Design the hand-held body of a small electrical probe; 500 a year. Measure from its front end, z = 0.

- Front: a nose with an M16 x 1 plug, 9 mm long, screws in and seats at z = 0.
- Exchangeable caps with a 21 mm bore reach over the front and must seat at z = 6.5. Their rear faces are 28.5 or 30 mm across. A soft screw in one cap bears on the surface inside it, between z = 0 and 5.
- Rear: an M24 x 1 threaded piece enters and seats at z = 56.5. A stand arm with a 24.5 mm hole is clamped against the rear end, z = 67.5.
- Folded leads need a smooth space 19 mm across from z = 15 to 56.

The grip should be 20 to 35 mm across and the part under 80 g. Both screwed pieces are tightened to 6 N·m. A user may push with 100 N along the axis.

The mass limit points to aluminium: this shape holds 23.9 cm³, or 65 g. I turn it from 6061-T6 bar in two chuckings and anodise it black.

The body is 30 mm across. In front, a 20.7 mm spigot, 6.5 mm long, enters the caps with 0.15 mm of clearance a side and leaves a square shoulder for them. Its wall outside the M16 thread is 2.35 mm. The 100 N push gives only 100 / 135 mm² = 0.7 MPa there.

The M16 thread runs through a 12 mm web. Behind it a 20 mm bore gives the leads their room. The M24 thread ends in a relief 2 mm wide and 24.4 mm across, so the rear piece can reach its seat; 2.8 mm of wall remains. The outer edges have 0.5 mm chamfers, which still leave the arm a seat 2.25 mm wide round its hole.

The part in FreeCAD (millimetres):

```python
"""Sleeve."""

import FreeCAD as App
import Part
from FreeCAD import Vector

CAP_THREAD = 24
PLUG_THREAD = 16
RELIEF_W = 2
RELIEF_OVER = 0.4
EDGE = 0.5
SLEEVE_D, SLEEVE_BODY_L = 30, 61
SPIGOT_D, SPIGOT_L, SLEEVE_BORE, SLEEVE_WEB, REAR_DEPTH = 20.7, 6.5, 20, 12, 11
SLEEVE_L = SPIGOT_L + SLEEVE_BODY_L


def boss(d, start, end):
    return Part.makeCylinder(d / 2, end - start, Vector(0, 0, start))


def bore(piece, d, start, end):
    return piece.cut(boss(d, start, end))


def rim(piece, d, z):
    """The round edge of diameter d at height z."""
    return [
        e for e in piece.Edges
        if isinstance(e.Curve, Part.Circle)
        and abs(2 * e.Curve.Radius - d) + abs(e.Curve.Center.z - z) < 1e-4
    ]


sleeve = boss(SPIGOT_D, 0, SPIGOT_L).fuse(boss(SLEEVE_D, SPIGOT_L, SLEEVE_L)).removeSplitter()
sleeve = sleeve.makeChamfer(
    EDGE,
    rim(sleeve, SPIGOT_D, 0) + rim(sleeve, SLEEVE_D, SPIGOT_L) + rim(sleeve, SLEEVE_D, SLEEVE_L),
)
sleeve = bore(sleeve, PLUG_THREAD, 0, SLEEVE_WEB)  # M16 x 1 for the nose
sleeve = bore(sleeve, SLEEVE_BORE, SLEEVE_WEB, SLEEVE_L)
floor = SLEEVE_L - REAR_DEPTH
sleeve = bore(sleeve, CAP_THREAD, floor, SLEEVE_L)  # M24 x 1 for the rear cap, with its relief
sleeve = bore(sleeve, CAP_THREAD + RELIEF_OVER, floor, floor + RELIEF_W)

result = sleeve.removeSplitter()
Part.show(result)
```
